Operators turn a valve gearbox with this wheel, often in gloves and outdoors.
- It fits on a steel hub: a spigot 18 mm in diameter and 5 mm long, with a 24 mm shoulder behind it. The shoulder is the datum plane and the spigot points outwards. The joint can be permanent.
- The gearbox needs 6 Nm, and the force at the rim should stay below 100 N.
- A hard pull of 200 N at the rim, in any direction, must not bend it for good.
- Room: 120 mm round the axis, 39 mm outwards from the datum, and 80 mm behind it but for the hub and its shaft.
- No sharp edge where a hand can reach the rim.
- 4,000 a year, at a moderate price.

At 100 N, 6 Nm needs a radius of at least 60 mm. I take 83 mm to the outside, which stays well inside the room. The hand pulls at the middle of the rim, 74 mm out, so the force comes down to 81 N.

A wheel pressed from one sheet is light and cheap at this volume. I use 2.5 mm DC01, which draws well, with bends of three sheet thicknesses. The rim is rolled in to an 18 mm round: a good grip for a glove, stiff, and with the cut edge turned in behind the sheet. That edge can still be touched: it stops about 7 mm short of the sheet, where fingertips close round the rim, and the windows' edges lie less than 10 mm from the rim. Square edges there would miss the brief, so all are deburred and rounded to 0.5 mm before the wheel is coated: the rim's before it is rolled in, the windows' after they are pierced. The windows' rounding isn't modelled: a note on the drawing must ask for it.

The sheet is dished by 12 degrees between hub and rim, which stiffens it against a sideways pull. Whether that is enough isn't proved yet: 200 N along the axis, 74 mm out, is 14.8 Nm, which on a flat disc gives about 190 MPa at the hub's 24 mm shoulder, and DC01 is only sure to hold 140 MPa. A first pressing must take this pull, at a spoke and between two, without a lasting bend. If it bends, the same shape must be pressed from S355MC. Four windows leave four spokes 14 mm wide, each with a pressed bead along it. The beads bend tighter, at two sheet thicknesses, and a press can't make their edges sharp: the tool rounds them by 5 mm on the outward face, which leaves 2.5 mm, one sheet thickness, inside the bend on the back. That just fits the spoke's width. The windows are pierced after forming, so they aren't pulled out of shape.

The 18.2 mm centre hole drops over the hub's spigot, where the two are welded. Black powder coating covers the wheel.

The model, in CadQuery:

```python
"""Handwheel."""

from math import atan2, cos, degrees, radians, sin, tan
import cadquery as cq

WHEEL_R = 83
RIM_R = 9
RIM_Z = 7
SHEET = 2.5
SPOKES = 4
SPOKE_W = 14
CUP_R, CUP_SLOPE, DISH, CURL, WINDOW_R0, WINDOW_R1 = 15, 4, 12, 160, 21, 56
BEAD_R, BEAD_H, BEAD_START, BEAD_L = 6.5, 4.5, 28, 29
BEAD_ROUND = 5  # of the beads' edges, on the outward face
EDGE_ROUND = 0.5  # of the rim's cut edge
WHEEL_SPIGOT_D = 18


def polar(r, angle, centre=(0, 0)):
    return centre[0] + r * cos(radians(angle)), centre[1] + r * sin(radians(angle))


def turned(*points):
    """The solid of an (r, z) outline about z."""
    return cq.Workplane("XZ").polyline(points).close().revolve(360, (0, 0, 0), (0, 1, 0))


def capsule(r, length):
    return (
        cq.Workplane("XZ")
        .moveTo(0, -r)
        .threePointArc(polar(r, -135), (-r, 0))
        .lineTo(-r, length)
        .threePointArc(polar(r, 135, (0, length)), (0, length + r))
        .close()
        .revolve(360, (0, 0, 0), (0, 1, 0))
    )


def wheel_shell():
    """The dished sheet with a bead for each spoke. Its rim is rolled in."""
    centre, r = (WHEEL_R - RIM_R, RIM_Z), RIM_R - SHEET / 2
    crest = polar(r, 90 + DISH, centre)
    dish = lambda x: crest[1] - (crest[0] - x) * tan(radians(DISH))
    knee = CUP_R + CUP_SLOPE

    # centres of the two bends between the cup and the dish
    bend, half = 3 * SHEET, SHEET / 2
    slope = degrees(atan2(dish(knee) - half, CUP_SLOPE))
    cup_bend = (CUP_R - bend * tan(radians(slope / 2)), half + bend)
    knee_start = polar(-bend * tan(radians((slope - DISH) / 2)), slope, (knee, dish(knee)))
    knee_bend = polar(bend, slope - 90, knee_start)

    # out along the underside, back along the top: centre, radius, start and end angle
    arcs = [
        (cup_bend, bend + half, -90, slope - 90),
        (knee_bend, bend - half, slope + 90, DISH + 90),
        (centre, r - half, DISH + 90, -CURL),
        (polar(r - half + EDGE_ROUND, -CURL, centre), EDGE_ROUND, 180 - CURL, 270 - CURL),
        (polar(r + half - EDGE_ROUND, -CURL, centre), EDGE_ROUND, 270 - CURL, 360 - CURL),
        (centre, r + half, -CURL, DISH + 90),
        (knee_bend, bend + half, DISH + 90, slope + 90),
        (cup_bend, bend - half, slope - 90, -90),
    ]
    outline, at = cq.Workplane("XZ").moveTo(0, 0), (0, 0)
    for c, radius, start, end in arcs:
        begin = polar(radius, start, c)
        if abs(begin[0] - at[0]) + abs(begin[1] - at[1]) > 0.01:  # some arcs meet without a line
            outline = outline.lineTo(*begin)
        at = polar(radius, end, c)
        outline = outline.threePointArc(polar(radius, (start + end) / 2, c), at)
    shell = outline.lineTo(0, SHEET).close().revolve(360, (0, 0, 0), (0, 1, 0))
    # turned so that the surfaces' seam falls in a window, clear of the beads
    shell = shell.rotate((0, 0, 0), (0, 0, 1), 180 / SPOKES)

    def lying(body):
        return (
            body.translate((BEAD_H - BEAD_R, 0, 0))
            .rotate((0, 0, 0), (0, 1, 0), 90 - DISH)
            .translate((BEAD_START, 0, dish(BEAD_START)))
        )

    under = turned((0, dish(0)), crest, (crest[0], -RIM_R), (0, -RIM_R))
    bead = lying(capsule(BEAD_R, BEAD_L)).intersect(under)
    hollow = lying(capsule(BEAD_R - SHEET, BEAD_L))
    angles = [i * 360 / SPOKES for i in range(SPOKES)]
    for angle in angles:
        shell = shell.union(bead.rotate((0, 0, 0), (0, 0, 1), angle))
    shell = shell.edges("%BSPLINE").fillet(BEAD_ROUND - SHEET)  # inside the bend, on the back
    for angle in angles:
        shell = shell.cut(hollow.rotate((0, 0, 0), (0, 0, 1), angle))

    # the hollows' edges, which lie above the middle of the sheet
    mouths = [
        edge
        for edge in shell.edges("%BSPLINE").vals()
        if (p := edge.positionAt(0.5)).z > dish((p.x**2 + p.y**2) ** 0.5)
    ]
    return shell.newObject(mouths).fillet(BEAD_ROUND)


def wheel_window():
    quadrant = (
        cq.Workplane("XY")
        .box(WHEEL_R, WHEEL_R, 6 * RIM_R, centered=(False, False, True))
        .translate((SPOKE_W / 2, SPOKE_W / 2, 0))
    )
    return (
        cq.Workplane("XY")
        .circle(WINDOW_R1)
        .circle(WINDOW_R0)
        .extrude(2 * RIM_R, both=True)
        .intersect(quadrant)
        .edges("|Z")
        .fillet(3)
    )


wheel = wheel_shell().cut(
    cq.Workplane("XY").circle(WHEEL_SPIGOT_D / 2 + 0.1).extrude(2 * RIM_R, both=True)
)
# the windows' edges are rounded to 0.5 mm after piercing, which is not drawn
window = wheel_window()
for i in range(SPOKES):
    wheel = wheel.cut(window.rotate((0, 0, 0), (0, 0, 1), i * 360 / SPOKES))

result = wheel
```
